- A small motor drives a ball screw beside it through a pair of equal gears, 1 to 1. Design the gear; both shafts take the same one.
- Shafts: parallel, 22 mm apart, each 4 mm across with a flat 0.5 mm deep.
- Well: heights from its floor. A nut 10 mm across flats on the screw shaft reaches 4 mm, and its 6 mm thread 4.3 mm; both shafts end at 14.5 mm, and the lid lies at 15 mm. The wall is 13.5 mm from the screw's axis.
- Keys for fixing come through the wall, 7 mm above the floor.
- Torque: 0.11 N m, with peaks of 0.18. Up to 1100 rpm, reversing all the time.
- Little grease, and no service for years.
- 400 a year.

Equal gears 22 mm apart have a pitch circle of 22 mm, so I choose module 1 with 22 teeth. The tips then reach 12 mm, 1.5 short of the wall. At the peak the tooth force is 0.18/0.011 = 16 N. On a face 5 mm wide that is about 10 MPa, so free-cutting brass is enough, and it runs well with little grease.

The keys come in at 7 mm, below the lid's half of the room. I therefore put a hub 12 mm across and 5 long underneath, with the teeth above it. Standing 4.5 mm above the floor, the gear clears the nut and the thread's end, ends at 14.5, and has its M3 set screw at 7. The screw bears on the shaft's flat.

Hub and bore are turned and reamed in one chucking, to 4.02 mm, and the teeth are hobbed from that bore. That keeps them true, which matters with constant reversing.

The part in CadQuery (millimetres):

```python
"""Slide gear. z = 0 is the underside of its hub, 4.5 above the well's floor."""

from math import acos, cos, pi, radians, sin, tan
import cadquery as cq

LEAD = 0.4  # lead-in of the bore
BACKLASH = 0.03
SMALL_MOTOR = dict(shaft=4)
SLIDE_GEAR_TEETH = 22
SLIDE_GEAR_W = 5
SLIDE_GEAR_HUB = 12


def gear(module, teeth, span, thinned=BACKLASH):
    """Involute teeth of 20 degrees, the first on +x."""
    pitch_r = module * teeth / 2
    base, root, tip = pitch_r * cos(radians(20)), pitch_r - 1.25 * module, pitch_r + module
    low = max(base, root + 0.35 * module)
    involute = lambda r: tan(acos(base / r)) - acos(base / r)
    half = lambda r: (pi * module / 2 - thinned) / (2 * pitch_r) + involute(pitch_r) - involute(r)
    flank = [(root, half(low) + 0.2 * module / root), *((r, half(r)) for r in (low, (2 * low + tip) / 3, tip))]
    at = lambda r, a: (r * cos(a), r * sin(a))
    step = 2 * pi / teeth
    outline = cq.Workplane("XY", origin=(0, 0, span[0])).moveTo(*at(root, -flank[0][1]))
    for k in range(teeth):
        turn = k * step
        rise, fall = ([at(r, turn + way * a) for r, a in flank] for way in (-1, 1))
        outline = (
            outline.lineTo(*rise[1])
            .threePointArc(rise[2], rise[3])
            .threePointArc(at(tip, turn), fall[3])
            .threePointArc(fall[2], fall[1])
            .lineTo(*fall[0])
            .threePointArc(at(root, turn + step / 2), at(root, turn + step - flank[0][1]))
        )
    return outline.close().extrude(span[1] - span[0])


wheel = (
    cq.Workplane("XY")
    .circle(SLIDE_GEAR_HUB / 2)
    .extrude(SLIDE_GEAR_W)
    .union(gear(1, SLIDE_GEAR_TEETH, (SLIDE_GEAR_W, 2 * SLIDE_GEAR_W)))
)
bore = cq.Workplane("XY").circle(SMALL_MOTOR["shaft"] / 2 + 0.01).extrude(2 * SLIDE_GEAR_W)
wheel = wheel.cut(bore).faces("<Z").edges(cq.selectors.RadiusNthSelector(0)).chamfer(LEAD)
screw = cq.Workplane("YZ", origin=(0, 0, SLIDE_GEAR_W / 2)).circle(3 / 2).extrude(SLIDE_GEAR_HUB / 2)

result = wheel.cut(screw)
```
